- Keeps fingers out of a slot in a robot's elbow, in which a push rod moves.
- Datum: elbow axis; x along the upper arm toward the hand, z up.
- Upper arm: flat pad at z 58, from x −52 to −28, with M3 threads at x −46 and −35.
- Forearm: drum of 56 mm radius turning about the axis. Its slot is 16 mm wide; at full fold the slot's near end stands 30° above the x direction.
- With the arm straight, the guard's end enters a port in the forearm, 24 mm wide, between radii 55.5 and 62 mm.
- Screws, slot and port lie on one centre line.
- Load: a finger's push. Indoors.
- 600 pieces a year.

The guard has to follow a turning drum closely, yet stay fixed to the arm behind it. A strip of DC01 steel, 1.5 mm thick, does both: cut by laser, left flat over the pad and rolled at its end.

The flat part is 51 mm long and ends right above the elbow axis. From there the strip curves round the drum at an inner radius of 58 mm, 2 mm clear. It ends 28° above the x direction, just past the slot's end at full fold. A push of about 14 N on this end, less than a finger can give, bends the strip in by the 2 mm; it then rests on the drum, which keeps it out of the slot but rubs on it when turning.

Its width is 20 mm: 2 mm more than the slot on each side, and 2 mm less than the port on each side. Two M3 screws hold it, in 3.2 mm holes. The usual 3.4 mm is too wide here: 0.4 mm of play over screws 11 mm apart lets the guard's end, 93 mm away, swing 3.4 mm to either side, where the port leaves 2 mm, and the forearm would strike it. Holes of 3.2 mm bring the swing down to 1.7 mm. The pad's casting draft of 1° leans the guard and sets its end another 0.5 mm to one side, 2.2 mm in all; so at fitting, the end is centred in the port with the arm straight, and only then are the screws tightened.

The model, in CadQuery:

```python
"""Elbow guard. A strip that lies over the rod's slot at the elbow

It is drawn upside down: x = 0 is its rear end, 51 mm behind the elbow axis; z = 0 is its outer face, and z points down to the drum.
"""

import math

import cadquery as cq

UPPER_ARM = 250
GUARD_HOLE_D = 3.2  # close round the M3 screws, so that the guard's end swings little in the forearm's port
GUARD_X, GUARD_R, GUARD_END, GUARD_THICK, GUARD_WIDTH, GUARD_HOLES = 199, 58, 28, 1.5, 20, [(5, 0), (16, 0)]  # over the rod's slot

centre = (UPPER_ARM - GUARD_X, GUARD_THICK + GUARD_R)


def bend(radius, angle):
    a = math.radians(angle)
    return centre[0] + radius * math.cos(a), centre[1] + radius * math.sin(a)


middle = -(90 + GUARD_END) / 2
part = (
    cq.Workplane("XZ")
    .lineTo(centre[0], 0)
    .threePointArc(bend(centre[1], middle), bend(centre[1], -GUARD_END))
    .lineTo(*bend(GUARD_R, -GUARD_END))
    .threePointArc(bend(GUARD_R, middle), (centre[0], GUARD_THICK))
    .lineTo(0, GUARD_THICK)
    .close()
    .extrude(GUARD_WIDTH / 2, both=True)
)

result = (
    part.copyWorkplane(cq.Workplane("XY", origin=(0, 0, GUARD_THICK)))
    .pushPoints(GUARD_HOLES)
    .hole(GUARD_HOLE_D, GUARD_THICK)
)
```
